- Joins the left and right coarse focus knobs of a microscope through the stand, so that they turn as one. A thinner shaft for fine focus passes through it.
- Distances are from the middle of the stand.
- Left: a brass gear carrier with a 5.97 mm bore from 55 to 61 mm. Right: an aluminium hub with a 6.02 mm bore from 54.5 to 61 mm, and an M4 set screw at 58.7 mm. Both bores end at a narrow land for the fine shaft, which must stay clear.
- In between, it turns in a fixed brass sleeve, and a steel pinion turns on it; both have 6.1 mm bores.
- Fine shaft: 2.8 mm, turning separately.
- Loads: 320 N mm of torque, from 10 N at a knob's 32 mm radius, and 75 N of tension.
- 5 to 40 °C, greased. Yearly need: 2,000.

The part is both a coupling and a journal, and it must be hollow. A bore of about 3 mm through 120 mm would be some 39 diameters deep, which is slow to drill. So it is cut from stainless 304 tube and ground outside.

Ground to 6 mm along its whole length, it suits every neighbour: a 0.03 mm press in the carrier, a 0.02 mm slip in the hub, and 0.1 mm of play in the sleeve and pinion. The press joint is made first. The tube then goes through the stand from the left, and the hub slides on and is clamped.

The 3.1 mm bore leaves 0.15 mm all round the fine shaft. The torque causes 16 x 320 x 6 / (π x (6⁴ − 3.1⁴)) = 8 MPa, which is low for this steel.

At 120.6 mm long, it stops 0.7 mm short of the land at each end.

The part in CadQuery (millimetres):

```python
"""Link shaft."""

import cadquery as cq

JOURNAL_Z = 61
LINK_END = JOURNAL_Z - 0.7

result = (
    cq.Workplane("XY", origin=(0, 0, -LINK_END))
    .circle(6 / 2)
    .circle(3.1 / 2)
    .extrude(2 * LINK_END)
)
```
